This fitting joins three things at the tip of a drone's right arm: the arm, the rotor head and the spray stalk.

Datum: the point on the arm's centre line straight below the rotor.
- Arm: 50 mm tube, rising outward at 16° and ending 16 mm beyond the datum. Its front wall has a 4.1 mm hole for an M4 screw, 10 mm inboard of the datum.
- Rotor head: an upright block 48 mm wide front to back and 84 mm long across the aircraft. Its level foot is 34 mm above the datum. Its front and rear faces have M6 threads 42 mm above the datum, 30 mm inboard and outboard.
- Stalk: 18 mm tube. It crosses a point 42 mm inboard along the arm, 68 mm to the rear and 26 mm below the arm's centre line, and leans 26° in the plane square to the arm, lower end rearward. Its rear wall has a 4.1 mm hole for an M4 screw at that point.
- Loads: 430 N of thrust, tilting up to 25° fore and aft about an axis 118 mm above the datum, with 24 N m of drag torque about the rotor's own axis.
- The head must come off for repair.
- Rain and spray. 1,000 a year.

Seen along the arm, all three holds lie in one section: a ring for the tube, two ears for the head and a barrel for the stalk. So I extrude it in 6061-T6. The ends are sawn aslant to stand upright on the rising arm, and the head's seat is milled on an angle plate at the same 16°.

The ring has a 4 mm wall and a 2 mm slit below, drawn shut by two M5 screws. Thrust tilted 25° twists it with 430 × sin 25° × 0.118 = 21 N m. On the sloping arm the rotor's drag torque adds 24 × cos 25° × sin 16° = 6 N m, which makes 27 N m. Two screws at about 5 kN, with friction of 0.2 on a 50 mm tube, hold some 100 N m. A screw through the ring into the arm sets the angle.

The 5 mm ears embrace the head, and its M6 screws go in from front and rear, where a key reaches them.

The barrel is 32 mm outside with a 22 mm void. The reamed hole for the stalk crosses it and guides the tube in two walls, with less metal than a solid lug. The hole is 0.1 mm wider than the tube and doesn't grip by itself: adhesive bonds the stalk in, and an M4 screw through the barrel's rear wall locks it.

CAD program (build123d, mm):

```python
"""Head base right.

The origin lies on the arm's centre line, 550 mm inboard of the datum. +X runs outward along the arm,
+Y forward, and +Z up, square to the arm. The yoke is the rotor head's block.
"""

import math
from collections import namedtuple
from functools import cache
from build123d import *

X, Y, Z = Vector(1, 0, 0), Vector(0, 1, 0), Vector(0, 0, 1)
BOTH = (1, -1)
CUT, KEEP = Mode.SUBTRACT, Mode.INTERSECT
PITCH = {3: 0.5, 4: 0.7, 5: 0.8, 6: 1.0, 8: 1.25}  # ISO 261 coarse
Bore = namedtuple("Bore", "at along d depth kind", defaults=["through"])


def both_sides(half):
    """The corners of a symmetric outline, from those of its right half, listed upward."""
    return [*half, *[(-c[0], *c[1:]) for c in half[::-1] if c[0]]]


def oblong(length, width, r=0, at=(0, 0)):
    return [(at[0] + i * length / 2, at[1] + j * width / 2, r) for i, j in ((1, -1), (1, 1), (-1, 1), (-1, -1))]


def point(frame, *at):
    return (frame * Pos(Vector(*at))).position


def way(frame, along):
    return point(frame, along) - frame.position


def facing(at, z_dir, x_dir=None):
    return Plane(Vector(at), x_dir=x_dir, z_dir=z_dir).location


ARM_RISE = 16
ARM_REACH = 550
HEAD_DROP = 118  # from the tilt axis down to the arm's centre line
ARM_D = 50
YOKE_HALF = 42
YOKE_W = 48
YOKE_FOOT = -84
YOKE_BOLTS = [(-30, -76), (30, -76)]
BASE_FROM, BASE_TOP, BASE_RING, BASE_EAR, BASE_EAR_TOP, BASE_LUG = -54, -64, 29, 5, 73, 9
BASE_CLAMPS, BASE_SLIT = [(512, -37), (566, -37)], 2
BARREL, BARREL_D, BARREL_BORE = (-68, -26), 32, 22
STALK_X = 508
STALK_LEAN = 26
STALK_DROP = 300
STALK_D = 18
ARM_IN_HEAD = Pos(0, 0, -HEAD_DROP) * Rot(0, -ARM_RISE, 0) * Pos(-ARM_REACH, 0, 0)
HEAD_IN_ARM = ARM_IN_HEAD.inverse()
STALK_IN_ARM = {s: Pos(STALK_X, s * BARREL[0], BARREL[1]) * Rot(-s * STALK_LEAN, 0, 0) * Pos(0, 0, -STALK_DROP) for s in BOTH}


def blended(points, radii, closed):
    """Straight lines through points, with an arc of the given radius in each corner."""
    stops = []
    for k, (here, r) in enumerate(zip(points, radii)):
        if not r:
            stops.append((here, None, here))
            continue
        back, on = (points[k - 1] - here).normalized(), (points[(k + 1) % len(points)] - here).normalized()
        half = math.radians(back.get_angle(on)) / 2
        stops.append((here + back * (r / math.tan(half)), here + (back + on).normalized() * (r / math.sin(half) - r), here + on * (r / math.tan(half))))
    edges = []
    for k, (start, middle, end) in enumerate(stops):
        if middle is not None:
            edges.append(Edge.make_three_point_arc(start, middle, end))
        if closed or k + 1 < len(stops):
            edges.append(Edge.make_line(end, stops[(k + 1) % len(stops)][0]))
    return Wire(edges)


def outline(corners, plane=Plane.XY):
    """A sketch face from corners (u, v) or (u, v, radius)."""
    if sum(a[0] * b[1] - a[1] * b[0] for a, b in zip(corners, [*corners[1:], corners[0]])) < 0:
        corners = corners[::-1]
    return Face(blended([plane.from_local_coords((*c[:2], 0)) for c in corners], [c[2] if len(c) > 2 else 0 for c in corners], True))


def pad(corners, plane, start, end, mode=Mode.ADD):
    extrude(outline(corners, plane.offset(start)), end - start, dir=plane.z_dir, mode=mode)


def block(xs, ys, zs, mode=Mode.ADD, r=0):
    pad(oblong(abs(xs[1] - xs[0]), abs(ys[1] - ys[0]), r, (sum(xs) / 2, sum(ys) / 2)), Plane.XY, *zs, mode)


def core_hole(hole):
    """Diameter and full depth of the drill under a tap."""
    return round(hole.d - PITCH[hole.d] + 0.01, 1), hole.depth + 3 * PITCH[hole.d]


def drill(holes):
    """Cuts holes; blind ones end in the drill's 118 degree point."""
    tools = []
    for hole in holes:
        d, depth = core_hole(hole) if hole.kind == "blind tap" else (hole.d, hole.depth)
        profile = [(0, -0.5), (hole.d / 2, -0.5), (hole.d / 2, hole.depth)]
        profile += [(d / 2, hole.depth), (d / 2, depth)] if hole.kind == "blind tap" else []
        profile += [(0, depth + 0.3 * d * hole.kind.startswith("blind"))]
        tools.append(facing(hole.at, hole.along) * Solid.revolve(outline(profile, Plane.XZ), 360, Axis.Z))
    add(tools, mode=CUT)


def moved(frame, holes):
    return [hole._replace(at=point(frame, hole.at), along=way(frame, hole.along)) for hole in holes]


BASE_PIN_X = 540
BASE_HOLES = [*moved(HEAD_IN_ARM, [Bore((x, i * (YOKE_W / 2 + BASE_EAR), z), -i * Y, 6.4, BASE_EAR + 1) for x, z in YOKE_BOLTS for i in BOTH]),
              *[hole for x, z in BASE_CLAMPS for hole in (Bore((x, BASE_LUG, z), -Y, 5.5, BASE_LUG - 0.9), Bore((x, -1, z), -Y, 5, BASE_LUG, "tap"))],
              Bore((BASE_PIN_X, BASE_RING, 0), -Y, 4, 5, "tap"),
              *moved(STALK_IN_ARM[1], [Bore((0, 0, STALK_DROP - BARREL_D / 2), Z, STALK_D + 0.1, BARREL_D + 1, "ream"), Bore((0, -BARREL_D / 2, STALK_DROP), Y, 4, 6, "tap")])]


def head_base_section():
    """The extruded section: a ring for the arm, two ears for the yoke and a barrel for the stalk."""
    ear_in, ear_out = YOKE_W / 2 - 0.5, YOKE_W / 2 + BASE_EAR
    with BuildSketch(Plane.YZ) as section:
        Circle(BASE_RING)
        add(outline(both_sides([(ear_out, 0), (ear_out, BASE_EAR_TOP, 1), (ear_in, BASE_EAR_TOP, 1), (ear_in, 22, 2), (17, 22)])))
        add(outline(both_sides([(BASE_LUG, -45, 2), (BASE_LUG, -20)])))
        with Locations(Pos(BARREL[0] / 2, BARREL[1] / 2) * Rot(0, 0, math.degrees(math.atan2(BARREL[1], BARREL[0])))):
            Rectangle(math.hypot(*BARREL), 6)
        with Locations(BARREL):
            Circle(BARREL_D / 2)
            Circle(BARREL_BORE / 2, mode=CUT)
        Circle(ARM_D / 2, mode=CUT)
    return section.sketch


@cache
def head_base_blank():
    with BuildPart() as blank:
        extrude(head_base_section(), ARM_REACH + 80, dir=X)
        pad(oblong(YOKE_HALF - BASE_FROM, 300, 0, ((YOKE_HALF + BASE_FROM) / 2, 0)), Plane(HEAD_IN_ARM), -300, 0, KEEP)
    return blank.part


@cache
def make_head_base_right():
    with BuildPart() as base:
        add(head_base_blank())
        pad(oblong(200, 80), Plane(HEAD_IN_ARM), BASE_TOP, 0, CUT)
        pad(oblong(200, YOKE_W + 0.1), Plane(HEAD_IN_ARM), YOKE_FOOT, 0, CUT)
        block((0, 2 * ARM_REACH), (-BASE_SLIT / 2, BASE_SLIT / 2), (-ARM_D, 0), CUT)
        drill(BASE_HOLES)
    return base.part


result = make_head_base_right()
```
